- Holds the inner rings of a ball screw's thrust bearings on their journal. 3,000 a year.
- Datum: clamping face x = 0, on the screw axis.
- The journal carries an M12 × 1 thread. The nut presses on a spacer ring, 12.1 bore and 16.5 outside.
- A fixed cover ends at x = −0.5; four bosses on it reach x = 2.5 but stay 18 from the axis.
- A coupling 25 across begins at x = 8.5.
- Thrust 2.26 kN in either direction, with frequent reversals. The nut must not work loose, yet must come off again without harm to the journal's thread.
- Tools reach it from the side, through an open bracket.

A nut whose face is out of square would bend the journal as it tightens. So I turn it from 11SMnPb30 and cut the face and the thread in one chucking. It is blackened.

The length of 8 uses the 8.5 that is free and gives the thread close to eight turns. The outside is 22, which leaves a 5 mm wall over the thread. The first 3.5 stay round as a collar; behind that, four flats 19 across take a spanner from the side.

Two M3 set screws, 90 degrees apart, lock it. They sit at mid-length on the round parts between the flats, so they don't weaken the spanner faces. Their brass tips bed into the journal's thread and spare its crests, so the nut can be taken off and used again.

The part in CadQuery (millimetres):

```python
"""Lock nut."""

import cadquery as cq

LEAD_IN = 0.5  # chamfer on the nut's outer edges
EDGE = 0.4  # edge break
JOURNAL_D = 12
LOCK_NUT_D = 22
LOCK_NUT_L = 8
LOCK_NUT_FLATS = 19
LOCK_NUT_COLLAR = 3.5
SET_SCREW_ANGLES = (-45, 45)


def sleeve(x0, x1, bore, outside, inner=EDGE, outer=EDGE):
    """A ring about X with chamfered edges."""
    r, big = bore / 2, outside / 2
    return (
        cq.Workplane("XY")
        .polyline([(x0, r + inner), (x0 + inner, r), (x1 - inner, r), (x1, r + inner),
                   (x1, big - outer), (x1 - outer, big), (x0 + outer, big), (x0, big - outer)])
        .close()
        .revolve(360, (0, 0, 0), (1, 0, 0))
    )


nut = sleeve(0, LOCK_NUT_L, JOURNAL_D, LOCK_NUT_D, EDGE / 2, LEAD_IN)  # M12 x 1

flats = (
    cq.Workplane("YZ", origin=(LOCK_NUT_COLLAR, 0, 0))
    .circle(LOCK_NUT_D)
    .rect(LOCK_NUT_FLATS, LOCK_NUT_FLATS)
    .extrude(LOCK_NUT_L)
)
nut = nut.cut(flats)

for angle in SET_SCREW_ANGLES:
    set_screw = (
        cq.Workplane("XY", origin=(LOCK_NUT_L / 2, 0, 0))
        .transformed(rotate=(angle, 0, 0))
        .circle(3 / 2)
        .extrude(LOCK_NUT_D / 2)
    )
    nut = nut.cut(set_screw)

result = nut
```
